- Joins the front and rear corner posts of a welded cabinet, at top and bottom of each side. Yearly need: 240.
- The posts are 40 mm square, with 1,120 mm clear between them. Positions below count from the middle of that gap.
- A horizontal sheet, the hood's foot above or the floor below, is held by M4 screws at ±150 and ±400 mm, on the rail's centre line.
- A removable side panel covers half the rail's outer face. Its M4 screws lie at ±170 and ±500 mm, 8 mm from the centre line toward the cabinet's opening.
- On the upper rails, 40 mm square risers are welded on top at 0 and ±480 mm. They stand 6 mm inward of the rail's centre line, clear of the hood's side sheets, and so overhang the inner face by 6 mm.
- A 40 mm cross rail butts against the inner face, 180 mm forward of the middle.
- The sheets are fitted after coating, and only from outside.

Two faces need M4 threads, but nobody can reach a nut inside a closed rail. Blind rivet nuts solve that, set from outside after the frame is coated.

The rail is 40 x 40 x 2 mm S235 tube, the same width as posts and risers, sawn to 1,120 mm. Four 6 mm holes go in the top face and four in the outer face, drilled in a jig. Each has a 0.5 mm countersink, so that the nut's thin head lies flush and the sheet sits flat.

Both rows are symmetrical about the middle. Turned over, the same rail therefore serves at the bottom, and it also fits either side of the cabinet.

The model, in CadQuery:

```python
"""Side rail."""

import cadquery as cq

DEPTH = 1200
TUBE, TUBE_WALL, TUBE_R = 40, 2, 3
FLAT_Y = (-400, -150, 150, 400)
WALL_Y = (-500, -170, 170, 500)
WALL_IN = 8
RIVET_D = {4: 6, 5: 7}
RIVET_CONE = 0.5

length = DEPTH - 2 * TUBE
top = FLAT_Y
front = WALL_Y
size = 4

d = RIVET_D[size]
rim = d + 2 * RIVET_CONE
inside = TUBE - 2 * TUBE_WALL

bore = cq.Workplane("XY").box(length, inside, inside).edges("|X").fillet(TUBE_R - TUBE_WALL)
tube = cq.Workplane("XY").box(length, TUBE, TUBE).edges("|X").fillet(TUBE_R).cut(bore)

tube = (
    tube.copyWorkplane(cq.Workplane("XY", origin=(0, 0, TUBE / 2)))
    .pushPoints([(x, 0) for x in top])
    .cskHole(d, rim, 90, depth=TUBE / 2)
)
tube = (
    tube.copyWorkplane(cq.Workplane("XZ", origin=(0, -TUBE / 2, 0)))
    .pushPoints([(x, -WALL_IN) for x in front])
    .cskHole(d, rim, 90, depth=TUBE / 2)
)

result = tube
```
